The dome caps a toy robot's shoulder, sits on a ring and ties the shoulder to the body. From the ring's centre, with z along the dome's axis: the ring's bore is 32.8 mm and its top face, 35.3 mm across, lies at z = 3.3; two dogs of the piece below, at +x and -x, 4 mm wide and between radii of 15 and 16.3 mm, rise to z = 2.2 inside the bore and must set the dome's angle; a screw boss of the body, 5.6 to 5.7 mm thick and parallel to y, passes x = -24.5, z = 8.5 in a gap 3.2 mm wide, centred on y = 0; the body's opening clears a half ellipsoid of 17.65 mm radius and 20.15 mm height. A child may pull with 70 N, and 100,000 a year serve left and right shoulders alike, with the boss entering from opposite faces.

The boss can hold the shoulder without glue if the dome reaches over it. I give the dome a flat tongue with a 6.1 mm eye, 2.8 mm thick at its thin edge to suit the 3.2 mm gap. In a straight pull the weakest section lies beside the eye: 10.4 - 6.1 = 4.3 mm by 2.8 mm, so 70 N gives 6 MPa, far below what ABS bears. The eye has a lead-in on both faces, because the boss comes from the other side on the other shoulder. One mould then serves both.

Outside, the dome follows a half ellipsoid of 17.5 mm radius and 20 mm height, 0.15 mm inside its opening. The wall is 2.4 mm.

Below, a spigot of 32.6 mm diameter enters the ring with 0.1 mm a side for cement. Two notches, 4.1 mm wide, take the dogs and leave 0.05 mm a side, so the tongue points at its boss.

It is moulded along its axis, with two side pins that meet in the eye.

The part in CadQuery (millimetres):

```python
"""Shoulder dome."""

import math
import cadquery as cq

WALL = 2.4  # of the dome
DRAFT = 0.55  # of the tongue
LEAD_IN = 0.4  # on the eye
DOME_R = 17.5
DOME_H = 20
BAND_H = 6.6
SPIGOT_R = 16.3
DOME_EYE = (-24.5, 8.5)
CUFF_DOG = (4, 2.2)
CLOCK_PLAY = 0.05
TONGUE_T = 3
EYE_D = 6.1
EYE_W = 10.4


def tan(degrees):
    return math.tan(math.radians(degrees))


def block(plane, w, h, length, r, draft):
    """A rib that starts on the plane, w by h, and widens by the draft."""
    more = length * tan(draft)
    start = cq.Sketch().rect(w, h).vertices().fillet(r)
    end = cq.Sketch().rect(w + 2 * more, h + 2 * more).vertices().fillet(r + more)
    return (
        cq.Workplane(plane)
        .placeSketch(start, end.moved(cq.Location(cq.Vector(0, 0, length))))
        .loft(ruled=True)
    )


def turned(*points, origin=(0, 0, 0), plane="XZ"):
    """A solid of revolution about the plane's own y from corner points."""
    return (
        cq.Workplane(plane, origin=origin)
        .polyline(points)
        .close()
        .revolve(360, (0, 0), (0, 1))
    )


def dome_body(more=0.0):
    base = BAND_H / 2 if more >= 0 else 0
    r, h = DOME_R + more, DOME_H + more
    angle = math.asin(base / h)
    return (
        cq.Workplane("XZ")
        .moveTo(r * math.cos(angle), base)
        .ellipseArc(r, h, math.degrees(angle), 90)
        .lineTo(0, base)
        .close()
        .revolve(360, (0, 0), (0, 1))
    )


def dome_pins():
    """The eye, with a lead-in on each face, as the one dome serves both sides."""
    x, z = DOME_EYE
    r, mouth = EYE_D / 2, EYE_D / 2 + 1.5 * LEAD_IN
    face = TONGUE_T / 2 - 0.05
    inner, outer = face - LEAD_IN, face + LEAD_IN / 2
    return turned(
        (0, -outer),
        (mouth, -outer),
        (r, -inner),
        (r, inner),
        (mouth, outer),
        (0, outer),
        origin=(x, 0, z),
        plane="XY",
    )


def dome_blank():
    x, z = DOME_EYE
    spigot = turned(
        (0, 0.1),
        (SPIGOT_R - 0.3, 0.1),
        (SPIGOT_R, 0.5),
        (SPIGOT_R, BAND_H / 2),
        (0, BAND_H / 2),
    )
    tongue = block(
        cq.Plane(
            origin=((x - EYE_W / 2 - 10) / 2, 0, z + EYE_W / 2),
            xDir=(1, 0, 0),
            normal=(0, 0, -1),
        ),
        -x + EYE_W / 2 - 10,
        TONGUE_T - 0.2,
        z + EYE_W / 2 - BAND_H / 2,
        0.6,
        DRAFT,
    )
    # notches for the cuff's dogs
    notches = cq.Workplane("XY").box(
        2 * DOME_R,
        CUFF_DOG[0] + 2 * CLOCK_PLAY,
        CUFF_DOG[1] + 0.2,
        centered=(True, True, False),
    )
    return dome_body().union(spigot).union(tongue).cut(dome_body(-WALL)).cut(notches)


result = dome_blank().cut(dome_pins())
```
